- Closes the bolt access in the sole of a prosthetic foot that is worn barefoot and in water.
- Datum: a flat ring seat in the rubber sole, z upward into the foot.
- Below the seat: a recess 32 mm across and 2.2 to 3.7 mm deep to the tread. Nothing may stand out of it.
- Above the seat: a bore in rubber, 25.6 mm at the mouth, narrowing by 0.5° a side. A round groove 26.6 mm across lies at z = 3.5. The bolt's head begins at z = 26.
- A notch beside the seat takes a blade for prying the plug out.
- A fitter removes it now and then and pushes it back by hand. It must stay in while walking and swimming.
- Skin-coloured, like the sole round it.
- 4,000 a year.

It must hold tight in soft rubber and still come out with a blade, so it is a rubber cup with a flange. The body is 26.8 mm across in a 25.6 mm mouth, and this 1.2 mm of squeeze makes the seal. The wall is only 2 mm thick and the cup is open toward the foot, so it can yield as it goes in. The top 3 mm tapers as a lead, and the plug is pushed in wet.

A round bead, 27.8 mm over its crest, snaps into the groove and keeps the plug from working out. The flange is 31 mm across and 2 mm thick. It stops on the seat, stays within the recess, and gives the blade an edge to lift. The 3 mm floor takes the tread's knocks.

Natural rubber, pigmented, is pressed in a hot mould. The mould parts at the flange's outer face, so no flash crosses the bead or the sealing wall.

The model, in build123d:

```python
"""Sole plug, open end up. Here z = 0 is the flange's outer face, 2 mm below the seat."""

import math
from build123d import *

PLUG_D, PLUG_HEIGHT, PLUG_WALL, PLUG_FLOOR, PLUG_LEAD = 26.8, 10, 2, 3, 1.5
PLUG_FLANGE_D, PLUG_FLANGE = 31, 2
PLUG_BEAD_Z, PLUG_BEAD_R, PLUG_BEAD_PROUD = 5.5, 1.2, 0.5


def tan(degrees):
    return math.tan(math.radians(degrees))


r, inner = PLUG_D / 2, PLUG_D / 2 - PLUG_WALL
with BuildPart() as plug:
    with BuildSketch(Plane.XZ) as section:
        Polygon((0, 0), (PLUG_FLANGE_D / 2, 0), (PLUG_FLANGE_D / 2, PLUG_FLANGE), (r, PLUG_FLANGE),
                (r, PLUG_HEIGHT - 2 * PLUG_LEAD), (r - PLUG_LEAD / 2, PLUG_HEIGHT), (inner, PLUG_HEIGHT),
                (inner - PLUG_HEIGHT * tan(1), PLUG_FLOOR), (0, PLUG_FLOOR), align=None)
        fillet(section.vertices().sort_by_distance((inner, PLUG_FLOOR, 0))[0], PLUG_LEAD)
        with Locations((r + PLUG_BEAD_PROUD - PLUG_BEAD_R, PLUG_BEAD_Z)):
            Circle(PLUG_BEAD_R)
    revolve(axis=Axis.Z)

result = plug.part
```
